We need the middle housing of a 200 W servo motor, 20,000 a year. Datum: its front face on the shaft axis, z rearward, y up.

A front flange seats at z = 0 with a 54.96 mm spigot, 3.5 long. A rear bracket seats at z = 55 with a 55.96 spigot, also 3.5 long. Each carries an O-ring and four M3 screws at (26.5, 16.5) and its quarter turns. They enter 6 mm in front and 7.7 at the rear. Two more M3 tips reach 0.5 past the rear face at (-26.5, 16.5) and (26.5, -16.5).

The stator's steel ring, 56.09 ±0.04 across, sits from z = 12.5 to 40.5 and must stay put at 1.9 N m and 80 K rise. Potting resin follows it.

On top, at y = 31, a lead outlet takes two M2.5 screws at x = ±14.5, z = 38.5, entering 4. Inside the outlet's gasket, an 11.4 × 2.6 plug passes inward at z = 49.8, and an M3 earth screw, with a serrated washer under its lug, sits at x = -10.8, z = 49.5. Splashed outside.

The section is the same from end to end, so I saw it from 6063-T6 extrusion, bore it and anodise it. It is 62 mm across flats, which leaves 3 mm of wall round the 56 mm bore. R4.5 lobes at the corners give the end screws their metal, and an R5.5 flute takes it away between each two.

The frame is shrunk hot onto the steel ring. Grip is 0.09 mm cold and about 0.04 after an 80 K rise, and the resin bond backs it up if the ring is at its small limit. If the frame took all the strain of the largest ring, hoop stress would be 0.13/56 × 69 GPa = 160 MPa, so the bore must be held closely. In front the bore steps down to 55 mm, and that shoulder stops the stator.

End threads are 9 mm deep in 11 mm holes. The outlet's holes are blind, 5.5 deep, so they don't leak into the bore. A 14.5 × 4 slot passes the plug, and the earth hole is tapped right through; both open into the bore, but the outlet's gasket runs round them. Anodising insulates, so the earth hole is tapped after it, and the serrated washer cuts through to bare metal under the lug.

The part in build123d (millimetres):

```python
"""Frame. Its front face is z = 0; the depths below, and FRAME_END, count from the motor's mounting face, 7 in front of that."""

import math
from build123d import *

M3, M3_CORE, M3_CLEAR = 3, 2.5, 3.4
M25 = 2.5
M25_CORE = 2.05
FLANGE_T = 7
BODY, FRAME_END = 62, 62
LOBE = (26.5, 16.5)
LOBE_R = BODY / 2 - LOBE[0]
FLUTE_R = LOBE[0] - LOBE[1] - LOBE_R
TIE_SCREWS = [LOBE, (-LOBE[1], LOBE[0]), (-LOBE[0], -LOBE[1]), (LOBE[1], -LOBE[0])]
COVER_SCREWS = [(-LOBE[0], LOBE[1]), (LOBE[0], -LOBE[1])]
FRAME_L = FRAME_END - FLANGE_T
FRONT_BORE, STATOR_D = 55, 56  # the step between them stops the stator
TIE_THREAD, TIE_DRILL, TIP_ROOM = 9, 11, 1.5
PLUG_WAY, PLUG_WAY_DEPTH = (14.5, 4), 56.8  # the slot that the power plug goes through
EARTH_X, EARTH_DEPTH = -10.8, 56.5
OUTLET_THREAD, OUTLET_DRILL = 4.8, 5.5
LEAD_IN = 0.4
STACK_DEPTH = 19.5
OUTLET_DEPTH = 33.5
OUTLET_SCREW = (14.5, 12)
BELOW = (Align.CENTER, Align.CENTER, Align.MAX)


def tan(angle):
    return math.tan(math.radians(angle))


def section(points, rounds=(), radius=0.8):
    """Half a section through the axis, from (r, z) corners; those numbered in rounds get the radius."""
    with BuildSketch(Plane.XZ) as half:
        with BuildLine():
            Polyline(*points, close=True)
        make_face()
        if rounds:
            fillet([v for v in half.vertices() if any(math.dist((v.X, v.Y), points[k]) < 1e-6 for k in rounds)], radius)
    return half.sketch


def body_outline(inset=0, z=0):
    """The frame's outline, which the rear bracket shares."""
    (a, b), lobe, flute = LOBE, LOBE_R - inset, FLUTE_R + inset
    with BuildSketch(Plane.XY.offset(z)) as outline:
        with BuildLine():
            with BuildLine(mode=Mode.PRIVATE) as quarter:
                Line((a + lobe, -b), (a + lobe, b))
                CenterArc((a, b), lobe, 0, 90)
                CenterArc((a, a), flute, 180, 90)
                CenterArc((b, a), lobe, 0, 90)
            for turn in range(0, 360, 90):
                add(quarter.line.rotate(Axis.Z, turn))
        make_face()
    return outline.sketch


def blind_hole(drill, depth, thread=0, thread_depth=0):
    """From z = 0 down, with its drill point, and its thread if it is tapped."""
    with BuildPart() as hole:
        revolve(section([(0, 0), (drill / 2, 0), (drill / 2, -depth), (0, -depth - drill / 2 * tan(20))]), Axis.Z)
        if thread:
            Cylinder(thread / 2, thread_depth, align=BELOW)
    return hole.part


front, rear, step = FRONT_BORE / 2, STATOR_D / 2, STACK_DEPTH - FLANGE_T
top = Plane((0, BODY / 2, -FLANGE_T), (1, 0, 0), (0, 1, 0))
with BuildPart() as frame:
    extrude(body_outline(), FRAME_L)
    revolve(section([(0, 0), (front + LEAD_IN, 0), (front, 0.8), (front, step), (rear, step), (rear, FRAME_L - 0.8), (rear + LEAD_IN, FRAME_L), (0, FRAME_L)]),
            Axis.Z, mode=Mode.SUBTRACT)
    tie_hole = blind_hole(M3_CORE, TIE_DRILL, M3, TIE_THREAD)
    with Locations(*[Pos(x, y, FRAME_L) for x, y in TIE_SCREWS], *[Pos(x, y) * Rot(180, 0, 0) for x, y in TIE_SCREWS]):
        add(tie_hole, mode=Mode.SUBTRACT)
    with Locations(*[(x, y, FRAME_L) for x, y in COVER_SCREWS]):
        add(blind_hole(M3_CLEAR, TIP_ROOM), mode=Mode.SUBTRACT)
    with Locations(top):
        with Locations(*[(side * OUTLET_SCREW[0], -OUTLET_DEPTH - OUTLET_SCREW[1]) for side in (-1, 1)]):
            add(blind_hole(M25_CORE, OUTLET_DRILL, M25, OUTLET_THREAD), mode=Mode.SUBTRACT)
        with Locations((EARTH_X, -EARTH_DEPTH)):
            Cylinder(M3 / 2, BODY / 4, align=BELOW, mode=Mode.SUBTRACT)
    with BuildSketch(top), Locations((0, -PLUG_WAY_DEPTH)):
        SlotOverall(*PLUG_WAY)
    extrude(amount=-BODY / 4, mode=Mode.SUBTRACT)

result = frame.part
```
